We need the plate that carries the lower side of the centre joint in a two-part roller, 500 a year. Measure from the ball's centre, y forward into the front half.

A pin with an 88 mm head is pressed up through your plate on the vertical axis; it measures 50.05 in your seat. A spacer is clamped on your top face, 29.2 below the centre. The rear half's plate lies above, its underside 17 below the centre; it is 200 wide with a round end of radius 100. It steers 30° each way and must come to rest on your plate at 7° of roll.

Your root ends at y 197 against two upright cross plates, which reach 100 to either side. A 25 mm spine on the centreline holds you from y 125.

On the crane the ball pushes forward with 28.5 kN and up with 7.3 kN. Expect mud and rain. The pin's seat must be true in the finished chassis.

The crane sets the thickness. At the root the moment is 7.3 kN × 197 mm plus 28.5 kN × 41.7 mm, the ball's height over mid-plate: 2.6 kN m. A section 200 × 25 has 20,800 mm³, so bending gives 126 MPa and the direct push 6 more. S355 of this thickness yields at about 345.

The free end is a half circle of radius 100. At 7° of roll the upper plate's edge comes down about 97 from the middle, so it lands on solid metal whichever way the machine is steered.

The outline is laser-cut. The 50 mm seat is bored in the loose plate, which is far easier to hold than a welded chassis. Bored to H7, 50.000 to 50.025, it grips the 50.05 pin by 0.025 to 0.05. Four 9 mm holes, 78 either side of the middle, hold the plate for boring. The nearest weld starts 100 from the bore's edge, and the finished bore places the plate in the welding fixture.

The part in build123d (millimetres):

```python
"""Front tongue. x and y start at the ball's centre, z at the plate's underside, 54.2 below that centre."""

from build123d import *

DOWN = (Align.CENTER, Align.CENTER, Align.MAX)
CLEAR = {3: 3.4, 4: 4.5, 5: 5.5, 6: 6.6, 8: 9, 10: 11, 12: 13.5, 16: 17.5}  # clearance holes
FRONT, REAR, SIDES = 1, -1, (1, -1)
BALL_Z = 370
TONGUE_T, TONGUE_R, TONGUE_ROOT = 25, 100, 197
TONGUE_GAP = 12.2  # the tongues meet at 7 degrees of twist
TONGUE_Z = {REAR: BALL_Z - 17, FRONT: BALL_Z - 17 - TONGUE_GAP - TONGUE_T}
BALL_BORE = 50
BALL_OUTER_W = 28
BALL_WAY = 71
BALL_FIT = 74.96
RETAINER_BOLTS = [(a * 46, b * 30) for a in SIDES for b in SIDES]
TOOLING_HOLES = [(s * 78, y) for s in SIDES for y in (0, 150)]  # hold a tongue while it is bored


def holes(d, points):
    """Round holes in the open sketch."""
    with Locations(*points):
        Circle(d / 2, mode=Mode.SUBTRACT)


def at(point, way=(0, 0, 1)):
    """A place whose z looks along way."""
    return Plane(origin=point, z_dir=way).location


def on_face(points, z, way=(0, 0, 1)):
    return [at((x, y, z), way) for x, y in points]


def bore(d, depth, places):
    """Flat-ended or through holes, from each place down its z."""
    with Locations(*places):
        Cylinder(d / 2, depth, align=DOWN, mode=Mode.SUBTRACT)


def chamfered(outline):
    """An outline's points; a third number takes that corner off."""
    points = []
    for before, corner, after in zip([outline[-1], *outline], outline, [*outline[1:], outline[0]]):
        here = Vector(corner[:2])
        cuts = [here + (Vector(other[:2]) - here).normalized() * corner[2] for other in (before, after)] if len(corner) > 2 else [here]
        points += [(p.X, p.Y) for p in cuts]
    return points


def turned(outline, mode=Mode.ADD):
    """Revolves an outline of (radius, z) about z."""
    with BuildSketch(Plane.XZ) as section:
        Polygon(*chamfered(outline), align=None)
    revolve(section.sketch, axis=Axis.Z, mode=mode)


BALL_SEAT = BALL_Z - BALL_OUTER_W / 2 - TONGUE_Z[REAR]  # the shoulder under the bearing
half = FRONT

with BuildPart() as tongue:
    with BuildSketch():
        Circle(TONGUE_R)
        Rectangle(2 * TONGUE_R, TONGUE_ROOT, align=(Align.CENTER, Align.MIN))
        holes(CLEAR[8], TOOLING_HOLES)
    extrude(amount=TONGUE_T)
    if half == FRONT:
        bore(BALL_BORE, TONGUE_T, [Pos(0, 0, TONGUE_T)])
    else:
        turned([(0, 0), (BALL_WAY / 2, 0), (BALL_WAY / 2, BALL_SEAT), (BALL_FIT / 2, BALL_SEAT), (BALL_FIT / 2, TONGUE_T), (0, TONGUE_T)], Mode.SUBTRACT)
        bore(10, TONGUE_T, on_face(RETAINER_BOLTS, TONGUE_T))

result = tongue.part
```
